One screw presses a bar down on the barrels of two syringes in a pump, and lifts it again. Heights in mm from the deck.
- Holder: M6 thread from height 13 to 27, above it a well 13 in diameter that takes the nut, top face at 34.
- Bar: 2 thick with a 7.8 hole. Its underside goes down to 34, and up to 68 to swing over the largest barrel. It must swivel freely on the screw.
- A knurled M6 nut, 12 × 6.5, holds the bar from below and comes off by hand, so that the bar can be turned over.
- Under the holder the screw passes a 7 mm hole; the floor beneath is at −16.5.
- Turned by fingers, in gloves, and wiped with ethanol.
- 1,500 a year.

The length is caught between two limits. With the bar down at 34 the tip must stay above −16.5; with the bar up at 68 it must still hold in the thread. A shank of 52 mm under the bar's seat puts the tip at −16.0 when the neck presses the bar down, 0.5 mm clear of the floor, and at 18.3 when the raised bar hangs on the nut, which leaves 8 mm of full thread engaged at the top.

The bar turns on a shoulder 7.5 mm in diameter and 2.3 mm long. The nut tightens against the shoulder's end, so the 2 mm bar keeps 0.3 mm of play and swivels. A relief of 4.6 mm next to the shoulder lets the nut run right up to it.

I turn it from 303 stainless, which cuts cleanly and needs no coating. The knurled head is 15 mm across and 12.5 high, on a 9 mm neck that lifts it 6.5 mm clear of the bar for gloved fingers.

CAD program (CadQuery, mm):

```python
"""Clamp screw, head up; z = 0 is the seat under the neck, which presses on the bar's top face. The head is knurled, and drawn plain."""

import cadquery as cq

CLAMP_NECK = (9, 6.5)
CLAMP_HEAD = (15, 12.5)
CLAMP_SHOULDER = (7.5, 2.3)
CLAMP_SHANK = 52
RELIEF = (4.6, 1.6)


def turned(*outline):
    """A round piece about z, from the (diameter, z) corners of its section."""
    return (
        cq.Workplane("XZ")
        .polyline([(d / 2, z) for d, z in outline])
        .close()
        .revolve(360, (0, 0, 0), (0, 1, 0))
    )


def clamp_screw_outline():
    (head, high), (neck, rise), (shoulder, drop) = CLAMP_HEAD, CLAMP_NECK, CLAMP_SHOULDER
    return [(4.6, -CLAMP_SHANK), (6, 0.7 - CLAMP_SHANK), (6, -drop - RELIEF[1]), (RELIEF[0], -drop - RELIEF[1]), (RELIEF[0], -drop), (shoulder, -drop), (shoulder, 0), (neck, 0), (neck, rise),
            (head - 1, rise), (head, rise + 0.5), (head, rise + high - 0.8), (head - 1.6, rise + high)]


outline = clamp_screw_outline()

result = turned((0, outline[0][1]), *outline, (0, outline[-1][1]))
```
